- A beam rests on a head plate that overhangs a short post. This piece stiffens the overhang from below.
- Datum: the post's face and the underside of the head plate.
- Head plate: steel, 210 mm wide, 20 mm thick.
- Nose plate: hangs from the head plate, 140 mm wide and 75 mm high; its near face is 285 mm from the post.
- Post: steel tube, 200 mm wide at this face.
- Load: up to 4 kN down, at the outermost beam screws, 260 mm from the post.
- The beam's screws stand 84 mm to each side of the centre line and need a key from below.
- Quantity: 16 a year.

Without help, the head plate must carry 4 kN x 260 mm = 1.04 kNm at the post. That is 74 MPa in a section of 210 x 20 mm. It would hold, but a beam seat should not spring.

One upright rib on the centre line turns the plate into a T. With a rib of 12 x 75 mm the stress falls to about 36 MPa, and the section becomes some sixteen times stiffer.

The rib is a plain rectangle, 285 x 75 mm, so it reaches from post to nose and ends level with the nose's lower edge. It is laser-cut from S235 and welded on three edges. A single rib in the middle also leaves both rows of beam screws open to a key, which two ribs further out would crowd.

The model, in OpenSCAD:

```openscad
// Post rib, drawn flat: Y points up, with the head plate's underside at y = 0, and the post's face lies at x = -20.

$fn = 96;

RIB = 12;
NOSE_X = -305;
NOSE_H = 75;
POST = [100, 200, 6, 10];
POST_X = 30;

module post_rib() {
    translate([NOSE_X, -NOSE_H, 0])
        cube([POST_X - POST[0] / 2 - NOSE_X, NOSE_H, RIB]);
}

post_rib();
```
